- Lines the gripping face of a gripper finger, so that parts neither slip nor get scratched.
- The finger's face is flat, 26 mm wide and 56 mm long. The part is held in the 40 mm next to the tip.
- Each of the two fingers presses with 550 N.
- Parts weigh up to 8 kg and are swung about by a robot; allow three times their weight.
- Indoors, with traces of oil on the parts.
- It wears and has to be replaced on site.
- 600 a year, two per gripper.

Friction does the holding. Three times 8 kg is 235 N. Rubber at a friction of 0.6 gives 2 × 550 N × 0.6 = 660 N from the two fingers, nearly three times that, and 330 N are left if oil halves the friction. I choose NBR because it stands up to oil.

The pad covers the finger's full 26 mm width and the 40 mm at the tip. Pressure is then 550 N / 1,040 mm² = 0.53 MPa, which a thin rubber sheet bears without squeezing out. Two millimetres is enough to even out small unevenness without letting the part rock.

It is laser-cut from sheet, with corners rounded to 2 mm so that they don't peel first. There are no holes, since a screw head could touch the part. It is glued on, and a worn one is peeled off and replaced.

CAD program (OpenSCAD, mm):

```openscad
// Finger pad.

$fn = 96;

FINGER_WIDTH = 26;
FINGER_PAD = [FINGER_WIDTH, 40, 2];  // rubber, friction 0.6: two jaws of 550 N hold 660 N
radius = 2;

// A rounded rectangle, extruded upwards.
module pad(size, radius) {
    linear_extrude(size[2])
        offset(r = radius)
            square([size[0] - 2 * radius, size[1] - 2 * radius], center = true);
}

pad(FINGER_PAD, radius);
```
